Behind the magnets of a servo rotor we need an end piece with two duties. It supports the edge of the glass band that is wound over the magnets, and it gives the fitter a place to add balance weight at any angle, without cutting.

Take the rear face of the rotor's iron as zero, rearward positive. The shaft has a step of 28.08 mm diameter from -0.3 to 8. The magnets are 52 mm across, end 0.3 mm before zero, and alternate in polarity round the rim. The band runs on to 4 mm. The stator's bore is 54, and a fixed tube begins at 12.

The rotor turns at 3,000 rpm and reaches about 110 °C; the piece must not come loose. One is used here on each motor, so 3,000 a year.

Steel so close to the magnets' ends would lead flux from pole to pole, so the ring is aluminium, 6061-T6. It is a plain round part at 3,000 a year: turned from bar and drilled.

The outside is 52, level with the magnets, so the band runs on without a step. At 6 mm thick it carries the band's 4 mm and leaves 6 mm to the fixed tube.

The bore is 28 on a 28.08 step. Aluminium grows more than steel, and 90 K takes about 0.03 of the 0.08 fit, so it still grips when hot. The press strains the bore by 0.08 / 28, at most 200 MPa, under the alloy's 276 MPa yield.

Twelve 4 mm holes on a 43 mm circle take balancing putty, one every 30 degrees. Chamfers of 0.5 on both sides let the ring start on the step either way round.

CAD program (OpenSCAD, mm):

```openscad
// Balance ring.

$fn = 96;

LEAD_IN = 0.5;  // chamfer of the bore and the rim, on both sides
REAR_RING_BORE = 28;
CORE_D = 46;
MAGNET_CROWN = 3;
ROTOR_D = CORE_D + 2 * MAGNET_CROWN;
RING_THICK = 6;
// take the balancing putty
RING_HOLES = 12;
RING_HOLE_D = 4;
RING_HOLE_CIRCLE = 43;

eps = 0.01;

module ring() {
    outer = ROTOR_D / 2;
    bore = REAR_RING_BORE / 2;

    difference() {
        rotate_extrude()
            polygon([
                [bore + LEAD_IN, 0],
                [outer - LEAD_IN, 0],
                [outer, LEAD_IN],
                [outer, RING_THICK - LEAD_IN],
                [outer - LEAD_IN, RING_THICK],
                [bore + LEAD_IN, RING_THICK],
                [bore, RING_THICK - LEAD_IN],
                [bore, LEAD_IN]
            ]);

        for (i = [0 : RING_HOLES - 1])
            rotate([0, 0, i * 360 / RING_HOLES])
                translate([RING_HOLE_CIRCLE / 2, 0, -eps])
                    cylinder(d = RING_HOLE_D, h = RING_THICK + 2 * eps);
    }
}

ring();
```
